This is the base of a small solar toy car; body, front axle and gearbox all mount on it. Datum: x rearward from the front axle, y from the middle, z from the floor.

- Front axle: 2 mm steel wire at z = 8, turning freely. Its ends are knurled, up to 2.15 mm across, and must pass through its bearings. The wheel hubs end at y = ±15.2; total end play 0.4 mm.
- Body: a hole for a 2.6 mm peg at (14, 0) and two screw bosses at (54.6, ±13.2), all seated at z = 14. Each boss has a centring nose 3.8 mm across and 0.8 long, and takes a 2 × 6 mm screw from below.
- The body's underside above the axle is at z = 10.6 and must be supported there: 25 N each side.
- The body's front opening, x = -23 to -13, is to be filled.
- Gearbox: three blind holes for 2.6 mm pegs, 3.2 deep, at (54, 0) and (77.2, ±15), seated at z = 8. It hangs down from x = 62 to 99, within y = ±14.2 as far as x = 73 and within ±12 from there to x = 90; behind that the rear axle crosses. Its flange, underside at z = 7, runs forward to x = 57; at x = 60 the solar panel's plug pushes down on it, so it must be supported there.
- Underside at least 2 mm above the floor.
- 100,000 a year.

Three neighbours sit at different heights, so I make one moulded ABS tray with a post or ledge for each. The floor is 1.2 mm thick with its underside at z = 3; the side walls are 1.5 mm at the foot and thin with their draft to 1.0 mm at z = 16.3. Behind x = 61 the floor is open over 29.2 mm for the gearbox.

Two tabs carry the axle in 2.3 mm holes, formed by sliding pins. Their outer faces at y = ±15.0 leave 0.2 mm to each hub. The tabs reach up to z = 10.6, so the body presses straight down on them: 25 N / (2 × 1.8 mm) = 7 MPa on the wire.

The gearbox pegs are 3.0 mm long, so they don't bottom in 3.2 mm holes. The screw posts are hollow from below. That avoids thick plastic and lets the screw head in, up to a 1.2 mm floor; the remaining 4.8 mm of screw bites in the body. A hollow prow with a low keel fills the front opening.

The part in CadQuery (millimetres):

```python
"""Chassis. The shell is the car's body, and its mouth is the front opening."""

import math
import cadquery as cq

AXLE_Z = 8
TRACK = 51  # over the rims
WALL = 1.3
DRAFT = 1.5
PEG_D, PEG_L = 2.6, 3.2  # push-fit pegs
LEAD_IN = 0.3
SKIRT_Z, TAIL_Z = 3, 16.4
VALLEY = [(-40, 7), (-19, 7), (-3, 11.9), (4, 11.9), (13, 9.6), (45, 9.6)]  # x, z of the shell's outside beside its nose: splitter, fender valleys and sills; its underside lies WALL lower
FRONT_POST, POST_D, POST_Z = (14, 0), 5.4, 14  # the shell is pegged on this one
SCREW_POSTS, SCREW_POST_D = [(54.6, -13.2), (54.6, 13.2)], 6.5  # and screwed to these from below
PILOT_D, PILOT_L = 3.8, 0.8  # the noses that centre its bosses in them
HUB_Y = 15.2
END_PLAY = 0.4
FRONT_BEARING_D = 2.3
TAB_R = 2.8
FLOOR_T, TUB_T = 1.2, 1.5
FLOOR = [(-14.2, 6.5), (-12.6, 7), (-10, 14), (-3, 15.6), (4, 15.6), (12, 13.8), (22, 17.2), (32, 20.8),
         (44, 23), (60, 23.2), (64.5, 22.9), (66.5, 19.4), (69, 19.4)]
TUB = [(6, 8.4), (12, 8.6), (20, 10.8), (31, 11.2), (46, 19.2), (85, 19.2)]  # x, y of the side walls
TUB_TOP = [(0, 9.7), (31, 9.7), (46, 16.3), (90, 16.3)]  # x, z
TUB_END = [(67, SKIRT_Z), (79.6, 5.4), (84.8, 11.4)]  # x, z
BULKHEAD_X, BULKHEAD_Z = (27, 33), 14.6
PROW = [(-22.7, 1.3, 8.2, 1.8), (-20.3, 4.4, 8.5, 1.8), (-17.9, 6.4, 9, 2), (-15.5, 7.6, 9.7, 2.7), (-13.1, 8.3, 10.3, 3.6)]  # it fills the shell's mouth
KEEL_W, KEEL_H = 1.5, (0.5, 0.7, 0.6, 0.3)  # the ridge along the prow, and its height at the prow's rows
BAY_X, BAY_Y = 61, 14.6  # the opening for the gearbox
CASE_WALL = 1
FLANGE = [(57, 4.6), (63, 11.4), (91.4, 11.4)]  # x, y
MOUNTS, MOUNT_D = [(54, 0), (77.2, -15), (77.2, 15)], 4.8  # the gearbox's blind bosses, which sit on pegs of the chassis
RIB_T = 1.1
SCREW_D = 2
LID_PLAY = 0.1
MAST_X = 60


def slope(degrees):
    return math.tan(math.radians(degrees))


def arch(x, y, half, foot, top, n):
    """A section across X with a flat foot: n = 2 is an ellipse, 6 nearly square. Its sides lean in by the draft."""
    high = top - foot
    lean = min(slope(DRAFT) * high, half / 3)
    turns = [k * math.pi / 400 for k in range(401)]
    rise = [math.sin(t) ** (2 / n) if 0 < k < 400 else 0 for k, t in enumerate(turns)]
    fine = [cq.Vector(x, y + (half - lean * r) * math.copysign(abs(math.cos(t)) ** (2 / n), math.cos(t)), foot + high * r) for t, r in zip(turns, rise)]
    run = [0.0]
    for a, b in zip(fine, fine[1:]):
        run.append(run[-1] + (b - a).Length)
    points = [fine[0]]
    for k in range(1, 20):
        s = run[-1] * k / 20
        i = sum(r <= s for r in run) - 1
        points.append(fine[i] + (fine[i + 1] - fine[i]) * ((s - run[i]) / (run[i + 1] - run[i])))
    points.append(fine[-1])
    ways = [cq.Vector(0, -lean, way * high).normalized() * (run[-1] / 20) for way in (1, -1)]
    curve = cq.Edge.makeSpline(points, tangents=ways, parameters=[float(k) for k in range(21)], scale=False)
    return cq.Wire.assembleEdges([curve, cq.Edge.makeLine(fine[-1], fine[0])])


def body(rows, foot, inset=0):
    """A smooth solid along X through rows (x, half width, top, fullness). With an inset it is the room inside, open below."""
    sections = []
    for k, (x, half, top, n) in enumerate(rows):
        a, b = rows[max(k - 1, 0)], rows[min(k + 1, len(rows) - 1)]
        side, roof = (inset * math.hypot(1, (b[i] - a[i]) / (b[0] - a[0])) for i in (1, 2))
        sections.append(arch(x, 0, half - side, foot - 0.3 * bool(inset), top - roof, n))
    return cq.Workplane(obj=cq.Solid.makeLoft(sections))


def across(points, half=40):
    """A side profile (x, z) drawn right across the car."""
    return cq.Workplane("XZ").polyline(points).close().extrude(half, both=True)


def both_sides(points):
    return [*((x, -y) for x, y in points), *points[::-1]]


def turned(profile):
    """A solid of revolution about Z from corners (r, z)."""
    return cq.Workplane("XZ").polyline(profile).close().revolve(360, (0, 0, 0), (0, 1, 0))


def peg(d, length):
    """A peg on z = 0, with a lead-in at its tip."""
    return turned([(0, 0), (d / 2, 0), (d / 2, length - LEAD_IN), (d / 2 - LEAD_IN, length), (0, length)])


def socket(d, depth):
    """The hole for a peg or a shaft, from z = 0 upward, with a lead-in at its mouth."""
    return turned([(0, 0), (d / 2 + LEAD_IN, 0), (d / 2, LEAD_IN), (d / 2, depth), (0, depth)])


def chassis_hollows():
    """The rooms inside the prow and the posts, open below"""
    front, back = PROW[1][0] + 0.3, PROW[-1][0] - FLOOR_T - 0.2
    hollows = body(PROW[1:], SKIRT_Z, FLOOR_T).intersect(
        across([(front, 2), (front + 0.4, 12), (back - 0.4, 12), (back, 2)])
    )
    for places, d, top in (([FRONT_POST], POST_D, POST_Z - 1.5), (SCREW_POSTS, SCREW_POST_D + 0.3, POST_Z - PILOT_L - FLOOR_T), (MOUNTS, MOUNT_D + 0.4, AXLE_Z - 1.4)):
        high = top - SKIRT_Z + 1
        for x, y in places:
            hollows = hollows.union(cq.Solid.makeCone(d / 2 - 1.2 + high * slope(1), d / 2 - 1.2, high, cq.Vector(x, y, SKIRT_Z - 1)))
    return hollows


deck = SKIRT_Z + FLOOR_T
chassis = cq.Workplane("XY")
for side in (-1, 1):
    sections = []
    for z, thin in ((SKIRT_Z, 0), (TAIL_Z + 1, 0.25)):
        line = [(TUB[0][0] + thin, TUB[0][1]), *TUB[1:]]
        outer, inner = [[(x, side * (y - inset), z) for x, y in line] for inset in (thin, TUB_T - thin)]
        sections.append(cq.Wire.makePolygon([*outer, *inner[::-1]][::-side], close=True))
    chassis = chassis.union(cq.Workplane(obj=cq.Solid.makeLoft(sections, True)))
chassis = chassis.intersect(across([*TUB_TOP, (TUB_TOP[-1][0], 0), (TUB_TOP[0][0], 0)]))

bay = (
    cq.Workplane("XY", origin=(BAY_X + 20, 0, SKIRT_Z))
    .rect(40, 2 * BAY_Y)
    .extrude(FLOOR_T)
    .edges("|Z")
    .fillet(2)
)
floor = cq.Workplane("XY", origin=(0, 0, SKIRT_Z)).polyline(both_sides(FLOOR)).close().extrude(FLOOR_T).cut(bay)
chassis = chassis.union(floor)

# Seats for the gearbox: a post in front, a ledge on each wall, and a rib under its flange, where the solar panel plugs in
seat_r = MOUNT_D / 2 + 0.3
seat = cq.Workplane("XY", origin=(*MOUNTS[0], SKIRT_Z)).circle(seat_r).extrude(AXLE_Z - SKIRT_Z, taper=1)
reach = TUB[-1][1] - TUB_T / 2 - MOUNTS[2][1]
ledge = (
    cq.Workplane("XY", origin=(*MOUNTS[2], SKIRT_Z))
    .moveTo(seat_r, reach)
    .lineTo(-seat_r, reach)
    .lineTo(-seat_r, 0)
    .threePointArc((0, -seat_r), (seat_r, 0))
    .close()
    .extrude(AXLE_Z - SKIRT_Z, taper=1)
)
chassis = chassis.union(seat).union(ledge).union(ledge.mirror("XZ"))
for x, y in MOUNTS:
    chassis = chassis.union(peg(PEG_D, PEG_L - 0.2).translate((x, y, AXLE_Z)))
rib = cq.Workplane("XY", origin=(MAST_X, 0, deck)).box(
    RIB_T, 2 * FLANGE[0][1], AXLE_Z - CASE_WALL - deck, centered=(True, True, False)
)
chassis = chassis.union(rib)
chassis = chassis.cut(across([(TUB_END[0][0], 0), *TUB_END, (TUB_END[-1][0] - 0.2, 20), (100, 20), (100, 0)]))

# Bulkhead behind the windows in the body's sides, with a sloping gusset on each side
bulkhead = (
    cq.Workplane("XY", origin=(BULKHEAD_X[1], 0, SKIRT_Z))
    .rect(1.4, 2 * TUB[3][1])
    .extrude(BULKHEAD_Z - SKIRT_Z, taper=1)
)
chassis = chassis.union(bulkhead)
for side in (-1, 1):
    y = side * (TUB[3][1] - 3.6)
    sections = []
    for z, front, t in ((SKIRT_Z, BULKHEAD_X[0] - 3, 1.4), (BULKHEAD_Z - 0.5, BULKHEAD_X[1] - 1.2, 1)):
        corners = [(front, y - t / 2, z), (BULKHEAD_X[1], y - t / 2, z), (BULKHEAD_X[1], y + t / 2, z), (front, y + t / 2, z)]
        sections.append(cq.Wire.makePolygon(corners, close=True))
    chassis = chassis.union(cq.Workplane(obj=cq.Solid.makeLoft(sections, True)))

keel = body([(x, KEEL_W / 2, top + high, 2) for (x, _, top, _), high in zip(PROW, (*KEEL_H, -0.3))], PROW[0][2] - 2)
prow = (
    body(PROW, SKIRT_Z)
    .union(keel)
    .intersect(across([(PROW[0][0] + 0.1, 2), (PROW[0][0] + 0.4, 12), (PROW[-1][0] - 0.4, 12), (PROW[-1][0] - 0.1, 2)]))
)
chassis = chassis.union(prow)

# Holed tabs for the front axle; the shell's fender valleys bear on their tops
tab_outline = (
    cq.Workplane("XZ", origin=(0, 0, AXLE_Z))
    .moveTo(-TAB_R, 0)
    .lineTo(-TAB_R - 0.5, SKIRT_Z - AXLE_Z)
    .lineTo(TAB_R + 0.5, SKIRT_Z - AXLE_Z)
    .lineTo(TAB_R, 0)
    .threePointArc((0, TAB_R), (-TAB_R, 0))
    .close()
    .extrude(HUB_Y + 1, both=True)
)
for side in (-1, 1):
    tab = (
        cq.Workplane("XY", origin=(0, side * (HUB_Y - END_PLAY / 2 - 0.9), SKIRT_Z))
        .rect(8, 2)
        .extrude(VALLEY[2][1] - WALL - SKIRT_Z, taper=1.2)
        .intersect(tab_outline)
    )
    chassis = chassis.union(tab)
axle = cq.Workplane("XZ", origin=(0, 0, AXLE_Z)).circle(FRONT_BEARING_D / 2).extrude(TRACK / 2, both=True)
chassis = chassis.cut(axle)

# Posts for the shell
chassis = chassis.union(cq.Solid.makeCone(POST_D / 2 + 0.2, POST_D / 2, POST_Z - deck, cq.Vector(*FRONT_POST, deck)))
chassis = chassis.union(peg(PEG_D, PEG_L).translate((*FRONT_POST, POST_Z)))
pilot = socket(PILOT_D + LID_PLAY, PILOT_L).rotate((0, 0, 0), (1, 0, 0), 180)
screw_hole = cq.Workplane("XY").circle(SCREW_D / 2 + 0.15).extrude(-3)
for x, y in SCREW_POSTS:
    chassis = (
        chassis.union(cq.Solid.makeCone(SCREW_POST_D / 2 + 0.15, SCREW_POST_D / 2, POST_Z - deck, cq.Vector(x, y, deck)))
        .cut(pilot.translate((x, y, POST_Z)))
        .cut(screw_hole.translate((x, y, POST_Z)))
    )

result = chassis.cut(chassis_hollows())
```
